Sheets of this shape make up the 160 mm core under the magnets of a servo motor's rotor. Datum: the shaft's axis.

- Shaft: 40.06 across; the core is shrunk on and passes 84 N m.
- Magnets: eight round the core, each an arc of 38° with an inside diameter of 64, 3 thick, bonded on. The sheet must place them evenly.
- Four packs of equal length lie along the core, each turned 3.75° from the last to smooth the torque. All packs use the same sheet.
- Two straight rods, 5 across, run through the whole core on a 52 circle, opposite each other.
- The flux through the core is steady.
- Cost matters more than iron loss here; 320,000 a year.

Steady flux causes hardly any loss, so the core doesn't need thin electrical steel. Mild steel DC01, 2 mm thick, takes 80 sheets, where 0.5 mm sheet would take 320. A compound die cuts each in one stroke, and the bore is then ground to 40.

That is 0.06 under the shaft. Both are steel, so the fit lasts when they warm up together, and no keyway is needed.

Eight nibs, 3.6 wide and 0.8 high, stand in the 7° gaps between magnets and set their places; they stay well below the 3 mm magnets.

The stagger comes from the holes. There are four opposite pairs, 41.25° apart, which is one pole pitch of 45° less 3.75°. Each pack goes over the rods by another pair, so its nibs end up 3.75° further round. The 5.1 holes leave equal walls of 3.45 mm to the bore and the rim.

The part in FreeCAD (millimetres):

```python
"""Rotor lamination."""

import math
import FreeCAD as App
import Part
from FreeCAD import Vector

ROTOR_SHEET_T = 2
POLES, PACKS, STAGGER = 8, 4, 3.75
CORE_BORE = 40
CORE_D = 64
CORE_HOLE_D = 5.1
CORE_HOLE_PCD = 52
NIB_W = 3.6
NIB_H = 0.8
NIB_R = 0.3


def polar(radius, angle):
    return radius * math.cos(math.radians(angle)), radius * math.sin(math.radians(angle))


def circle_points(pcd, angles):
    return [polar(pcd / 2, angle) for angle in angles]


def pack_turn(pack):
    return (pack - (PACKS - 1) / 2) * STAGGER


def sheet_turn(pack):
    """Each pack goes over the two rods by another pair of its holes, and that staggers it."""
    return pack_turn(pack) - pack * 360 / POLES


def pole_edges():
    """Outline of one nib on +x and the core's arc from it to the next nib."""
    half = NIB_W / 2
    root = math.sqrt((CORE_D / 2) ** 2 - half ** 2)
    tip = CORE_D / 2 + NIB_H
    bend = NIB_R * (1 - math.sqrt(0.5))
    pitch = App.Rotation(Vector(0, 0, 1), 360 / POLES)

    start = Vector(root, -half, 0)
    a = Vector(tip - NIB_R, -half, 0)
    b = Vector(tip, -half + NIB_R, 0)
    c = Vector(tip, half - NIB_R, 0)
    d = Vector(tip - NIB_R, half, 0)
    end = Vector(root, half, 0)
    return [
        Part.LineSegment(start, a).toShape(),
        Part.Arc(a, Vector(tip - bend, -half + bend, 0), b).toShape(),
        Part.LineSegment(b, c).toShape(),
        Part.Arc(c, Vector(tip - bend, half - bend, 0), d).toShape(),
        Part.LineSegment(d, end).toShape(),
        Part.Arc(end, Vector(*polar(CORE_D / 2, 180 / POLES), 0), pitch.multVec(start)).toShape(),
    ]


stock = 0

outline = []
for pole in range(POLES):
    angle = (pole + 0.5) * 360 / POLES
    outline += [e.rotated(Vector(0, 0, 0), Vector(0, 0, 1), angle) for e in pole_edges()]
sheet = Part.Face(Part.Wire(outline)).extrude(Vector(0, 0, ROTOR_SHEET_T))

cuts = [Part.makeCylinder(CORE_BORE / 2 - stock, ROTOR_SHEET_T)]
for x, y in circle_points(CORE_HOLE_PCD, [side - sheet_turn(pack) for pack in range(PACKS) for side in (0, 180)]):
    cuts.append(Part.makeCylinder(CORE_HOLE_D / 2, ROTOR_SHEET_T, Vector(x, y, 0)))

result = sheet.cut(cuts)
Part.show(result)
```
